- Joins a turbomolecular pump's base and sleeve to a manifold, and forms the fixed face under the lowest rotor disc. 2,000 a year.
- Heights from the manifold's face, up into the manifold; angles anticlockwise from above.
- Manifold: six M5 threads on a 163 mm circle from 40°, 4 mm dowel at 70°.
- Sleeve stands at 0: 122 mm bore, eight M4 threads on a 129 mm circle from 0°.
- Base top at -9.5: 48.95 mm tower through the centre, five 4.5 mm holes on a 109 mm circle at -24, 40, 90, 140 and 204°, exhaust room below from 100 to 180°, 25 to 45 mm from the axis.
- Stator halves stand at +8, inside a ring of 118.05 mm bore reaching down to +6.8.
- Disc: 104 mm, underside at +8.3, anticlockwise at 1,010 Hz. Gas enters at its rim and leaves at 3 mbar.
- Both joints hold vacuum. Seizure torque 1,050 N m.

Base, sleeve and stator ring all centre on this flange, which must also pump and carry 1,050 N m. I turn it from 6061-T6, then drill it and mill the channels.

A 121.9 mm spigot enters the sleeve and carries an O-ring. Its top 1.5 mm steps in to 118 mm to centre the stator ring. The 49 mm bore fits the tower with 0.025 mm a side, and a second O-ring lies in the underside.

Fourteen spiral channels, 0.8 mm deep, lead gas from the disc's rim into a gutter 69 mm across. Three 8 mm holes drain it into the exhaust room.

At seizure each M4 sleeve screw carries 1,050 / (8 × 0.0645) = 2.0 kN. The counterbores leave 5 mm of metal, so the holes see 2,035 / (4 × 5) = 102 MPa, against a yield of about 240 MPa. Notches for the M5 heads leave 7 mm. A 4.2 mm hole takes the dowel, and two M5 holes take jacking screws.

The part in build123d (millimetres):

```python
"""Flange. Its underside lies at z = 0, and the manifold's face at z = 9.5."""

from math import cos, radians, sin
from build123d import *

FRONT = -90
EDGE = 0.5
PITCH = {3: 0.5, 4: 0.7, 5: 0.8, 6: 1, 8: 1.25, 16: 1}
TAP_DRILL = {3: 2.5, 4: 3.3, 5: 4.2, 6: 5, 8: 6.8, 16: 15}
TAP_DEPTH = {3: 7, 4: 9, 6: 10, 8: 12.5}
CLEAR = {3: 3.4, 4: 4.5, 5: 5.5}
COUNTERBORE = {3: (6.5, 3.2), 4: (8, 4.5)}
GLAND = {1.5: (2, 1.15), 2: (2.65, 1.55), 3.5: (5, 2.8)}  # cord: groove width, squeezed height
TOWER_R = 24.5
BASE_SCREWS, BASE_SCREW_R, BASE_SEAL = (-24, 40, 90, 140, 204), 54.5, 95
EXHAUST_AT = 117
FLANGE_R, FLANGE_T = 86.5, 9.5
BOLT_R, BOLTS, BOLT_AT, NOTCH_W, NOTCH_DEPTH = 81.5, 6, 40, 13, 2.5
JACK_HOLES = (FRONT, FRONT + 180)  # M5, to draw the cartridge out
INDEX_D, INDEX_AT = 4.2, 70  # takes the manifold's dowel, so that the pump goes in only one way round
SPIGOT_H, SPIGOT_SEAL_Z = 8, 13.2
SLEEVE_SCREWS, SLEEVE_SCREW_R = 8, 64.5
OUTLETS, OUTLET_D, OUTLET_R, GUTTER_DEPTH = (EXHAUST_AT, EXHAUST_AT + 25, EXHAUST_AT + 50), 8, 30, 5
FLANGE_H = FLANGE_T + SPIGOT_H
BORE_R, RING_BORE_R = 61, 57
RING_R = BORE_R - 0.05
NEST_R = 59
NEST_H = 1.5
NEST_LEAD = 0.3
CHANNELS = ((0.8, 1), (1.2, 1.5), (2, 2.5))  # depth of the spirals under and over each disc
DRAG_BORE_R = 34.5
VANES, VANE_T, VANE_R, VANE_OFFSET, VANE_START, VANE_SWEEP = 14, 1.5, 41, 17, 60, 55
INWARD = -1
FLANGE_TOP = [
    (NEST_R, FLANGE_H), (NEST_R, FLANGE_H - NEST_H), (RING_R - NEST_LEAD, FLANGE_H - NEST_H), (RING_R, FLANGE_H - NEST_H - NEST_LEAD),
    (RING_R, FLANGE_T), (FLANGE_R - EDGE, FLANGE_T), (FLANGE_R, FLANGE_T - EDGE)]
FLANGE_GUTTER = [(DRAG_BORE_R, FLANGE_H), (DRAG_BORE_R, FLANGE_H - GUTTER_DEPTH), (TOWER_R, FLANGE_H - GUTTER_DEPTH)]


def polar(r, angle, z=0):
    return Vector(r * cos(radians(angle)), r * sin(radians(angle)), z)


def turned(section):
    with BuildPart() as body:
        with BuildSketch(Plane.XZ):
            Polygon(*section, align=None)
        revolve(axis=Axis.Z)
    return body.part


def ring(inner, outer, low, high):
    return turned([(inner, low), (outer, low), (outer, high), (inner, high)])


def seal_groove(bore_r, z, gland):
    """The groove of an O-ring that presses outward in a bore."""
    width, depth = gland
    return ring(bore_r - depth, bore_r + 1, z - width / 2, z + width / 2)


def tapped(d, depth=None, drilled=None):
    """A blind tapped hole below z = 0."""
    depth = depth or TAP_DEPTH[d]
    core, end = TAP_DRILL[d] / 2, drilled or depth + 2 * PITCH[d]
    return turned([(0, 0), (d / 2, 0), (d / 2, -depth), (core, -depth), (core, -end), (0, -end)])


def vane(hand, width=VANE_T):
    """One wall between spiral channels; the disc drags the gas anticlockwise along it."""
    with BuildSketch() as wall:
        with BuildLine(mode=Mode.PRIVATE):
            path = CenterArc((-VANE_OFFSET, 0), VANE_R, hand * VANE_START, hand * VANE_SWEEP)
        SlotArc(path, width)
    return wall.sketch


def spirals(hand, low, depth):
    """The channels that face one side of a drag disc."""
    wall = vane(hand)
    with BuildPart() as channels:
        with BuildSketch(Plane.XY.offset(low)):
            Circle(RING_BORE_R)
            with PolarLocations(0, VANES):
                add(wall, mode=Mode.SUBTRACT)
        extrude(amount=depth)
    return channels.part


width, depth = GLAND[2]
with BuildPart() as flange:
    add(turned([*FLANGE_TOP, (FLANGE_R, EDGE), (FLANGE_R - EDGE, 0), (TOWER_R + EDGE, 0), (TOWER_R, EDGE), *FLANGE_GUTTER[::-1]]))
    add(seal_groove(BORE_R, SPIGOT_SEAL_Z, GLAND[2]), mode=Mode.SUBTRACT)
    add(ring(BASE_SEAL / 2, BASE_SEAL / 2 + width, 0, depth), mode=Mode.SUBTRACT)
    add(spirals(INWARD, FLANGE_H - CHANNELS[0][0], CHANNELS[0][0]), mode=Mode.SUBTRACT)
    with Locations([polar(OUTLET_R, angle) for angle in OUTLETS]):
        Hole(OUTLET_D / 2)
    with Locations(polar(BOLT_R, INDEX_AT)):
        Hole(INDEX_D / 2)
    with BuildSketch(), PolarLocations(FLANGE_R, BOLTS, BOLT_AT):
        SlotCenterToCenter(2 * (FLANGE_R - BOLT_R), NOTCH_W)
    extrude(amount=NOTCH_DEPTH, mode=Mode.SUBTRACT)
    with PolarLocations(BOLT_R, BOLTS, BOLT_AT):
        Hole(CLEAR[5] / 2)
    with Locations([polar(BOLT_R, angle) for angle in JACK_HOLES]):
        Hole(5 / 2)
    with Locations([Pos(polar(BASE_SCREW_R, angle)) * Rot(X=180) for angle in BASE_SCREWS]):
        add(tapped(4), mode=Mode.SUBTRACT)
    with PolarLocations(SLEEVE_SCREW_R, SLEEVE_SCREWS), Locations(Rot(X=180)):
        CounterBoreHole(CLEAR[4] / 2, COUNTERBORE[4][0] / 2, COUNTERBORE[4][1])

result = flange.part
```
